- Fits on either end of a stator stack. Coils are wound over it, and at one end it carries a ring-shaped circuit board. Heights are from the stack's end face.
- Stack: bore 43; twelve teeth 5.5 wide, from radius 22.8 to 32.5; three 2.0 holes at radius 33, on the centre lines of teeth at 0, 120 and 240°. A notch in its rim at 90° sets how it lies in the motor. Angles are seen from the board's end.
- Slot linings stand 2 out of the stack along the slot's outline.
- Coils: 0.425 wire, from radius 23.3 to 31.9, rising to 7.2. The winding needle passes between the teeth.
- Board: 1.6 thick, 68 outside, resting at height 9. Its edge has three notches 4.2 wide, in to radius 32.7, at 0, 150 and 240°. It must go on one way only.
- From height 6 an earthed sleeve with a bore of at least 69.3 surrounds it.
- Resin bake and soldering heat; 311 V.
- 20,000 a year, one shape for both ends.

It must stand winding tension, a resin bake and solder heat, so it is moulded in flame-retardant PBT with 30 % glass.

- Each tooth gets a saddle 2.5 mm high with 1 mm rounded edges, so the wire does not kink. The saddles are 0.05 mm narrower a side than the teeth, which lets the linings stand up beside them.
- Inner cheeks 5.3 mm high hold the turns off the bore. They are 8.8 mm wide, leaving the needle a gap between neighbours.
- The outer ring is 9 mm high, so the board sits 1.8 mm above the coils. At 69.2 mm across the base, with draft, it clears the sleeve.
- Three lugs centre the board. They stand at 0, 150 and 240°, and the unequal gaps allow it only one position on the insulator. With evenly spaced pegs the insulator itself would go on the stack in three positions, 120° apart, and the board would turn with it. So the pegs stand at 60, 120 and 270°, which fit one way only. They also lie evenly about the line through the stack's notch, so the board sits the same way to the notch at whichever end it is fitted. The stack's designer is asked to move the holes at 0 and 240° to 60 and 270°, at the same radius and size; without that the insulator does not go on.
- Three tapered pegs, 1.85 mm thick, enter the stack's holes with 0.15 mm of play. They place the insulator but do not grip, so the winding jig must hold it against the stack until the wire does.

The model, in build123d:

```python
"""End insulator. It follows the slots' outline, so that the liners' ends stand up inside it."""

from math import cos, dist, radians, sin
from build123d import *

TEETH = 12
TOOTH_W = 5.5
SHOE_R = 22.8
SLOT_FLOOR = 32.5
PEG_R, PEG_HOLE, PEG_ANGLES = 33, 2, (60, 120, 270)  # they fit one way only, and lie evenly about the stack's notch at 90
INSULATOR_T, INSULATOR_R, INSULATOR_H, CHEEK_H = 2.5, 34.6, 9, 5.3
LUG_R = (32.8, 34.4)
LUG_W = 4
LUG_ANGLES = (0, 150, 240)
BOARD_T = 1.6
CUT = Mode.SUBTRACT


def turned(point, angle):
    x, y = point
    return x * cos(radians(angle)) - y * sin(radians(angle)), x * sin(radians(angle)) + y * cos(radians(angle))


def polar(radius, angle):
    return turned((radius, 0), angle)


def outline(points, plane=Plane.XY):
    """A sketch of a polygon; a third number rounds that corner."""
    with BuildSketch(plane) as sketch:
        Polygon(*[p[:2] for p in points], align=None)
        for radius in sorted({p[2] for p in points if len(p) > 2}):
            corners = [p[:2] for p in points if len(p) > 2 and p[2] == radius]
            fillet([v for v in sketch.vertices() if any(dist((v.X, v.Y), c) < 1e-4 for c in corners)], radius)
    return sketch.sketch


def oblong(u0, u1, v0, v1, *radius):
    return [(u0, v0, *radius), (u1, v0, *radius), (u1, v1, *radius), (u0, v1, *radius)]


def at_z(z):
    return Plane.XY.offset(z)


def rounds(plane, places, diameter, length, mode=Mode.ADD, taper=0):
    """Pins, bosses or holes from a plane."""
    with BuildSketch(plane) as sketch:
        with Locations(*places):
            Circle(diameter / 2)
    extrude(sketch.sketch, length, mode=mode, taper=taper)


pitch, side = 360 / TEETH, TOOTH_W / 2 - 0.05
inner = [polar((SLOT_FLOOR + 0.05) / cos(radians(pitch / 2)), (k + 0.5) * pitch) for k in range(TEETH)]
with BuildPart() as insulator:
    rounds(Plane.XY, [(0, 0)], 2 * INSULATOR_R, INSULATOR_H, taper=0.7)
    extrude(outline(inner), INSULATOR_H, taper=-0.5, mode=CUT)
    for k in range(TEETH):
        tooth = Plane.XY.rotated((0, 0, k * pitch))
        saddle = [(-side, 0), (side, 0), (side - 0.05, INSULATOR_T, 1), (-side + 0.05, INSULATOR_T, 1)]
        extrude(outline(saddle, Plane.YZ.rotated((0, 0, k * pitch)).offset(SHOE_R - 0.5)), SLOT_FLOOR - SHOE_R + 1)
        extrude(outline(oblong(SHOE_R - 1.2, SHOE_R - 0.05, -4.4, 4.4), tooth), CHEEK_H, taper=0.7)
    for angle in LUG_ANGLES:
        extrude(outline(oblong(*LUG_R, -LUG_W / 2, LUG_W / 2, 0.6), at_z(INSULATOR_H).rotated((0, 0, angle))), BOARD_T, taper=6)
    rounds(Plane.XY, [polar(PEG_R, angle) for angle in PEG_ANGLES], PEG_HOLE - 0.15, -2.5, taper=2)

result = insulator.part
```
